Each hinge of a folding step turns on one of these: a 25 mm square tube between two 2.5 mm cheeks with 8.4 mm holes. Counting from the outer face of the first washer, the stack is a 1.6 mm washer, 30.5 mm over both cheeks, a second 1.6 mm washer and an M8 lock nut 9.5 mm high, which is drawn up by about 0.5 mm to set the hinge's friction and again as it wears. The tube pushes sideways with up to 9.9 kN, shared by the two cheeks, outdoors in salt and mud; 80,000 a year.

Each cheek's shear plane takes half of 9.9 kN. On a plain 8 mm shank that is 99 MPa, but the shank also bends between the cheeks, so I choose class 10.9 in 23MnB4.

The plain length matters most. It is set at 32.1 mm, the first washer and both cheeks, and that is too long: the run-out after it takes 1.6 mm even when short, for a 1.25 mm pitch, so full thread starts at 33.7 mm, just where the nut first sits, and none is left for drawing it up. The plain length must come down to 31.1 mm, with the run-out held to 1.6 mm, so that full thread starts at 32.7 mm. The nut can then be drawn up 0.5 mm and still have 0.5 mm to go for wear. Drawn up, the second cheek lies from 29.1 to 31.6 mm, all but its last 0.5 mm on the plain shank. A stock M8 x 45 has about 22 mm of thread, which would put the second cheek on the thread.

The stack is 43.2 mm, so a 45 mm bolt shows 1.8 mm beyond the nut. The hexagon is the standard 13 mm across flats and 5.3 mm high, for ordinary spanners, and the tip has a 0.6 mm chamfer. At 80,000 a year it is cold headed, thread rolled, hardened and zinc plated.

CAD program (CadQuery, mm):

```python
"""Pivot bolt."""

import math

import cadquery as cq

BOLT_D = 8
BOLT_L = 45
HEX_AF = 13
HEAD_H = 5.3
HEX_D, HEX_CHAMFER, TIP_CHAMFER = 15.2, 1, 0.6  # HEX_D: a head before its flats are trimmed


def hexagon(height):
    rim = cq.Workplane("XY").circle(HEX_D / 2).extrude(height).edges("%CIRCLE").chamfer(HEX_CHAMFER)
    return cq.Workplane("XY").polygon(6, HEX_AF / math.cos(math.pi / 6)).extrude(height).intersect(rim)


bolt = (
    cq.Workplane("XY")
    .circle(BOLT_D / 2)
    .extrude(-BOLT_L)
    .faces("<Z")
    .edges()
    .chamfer(TIP_CHAMFER)
    .union(hexagon(HEAD_H))
)

result = bolt
```
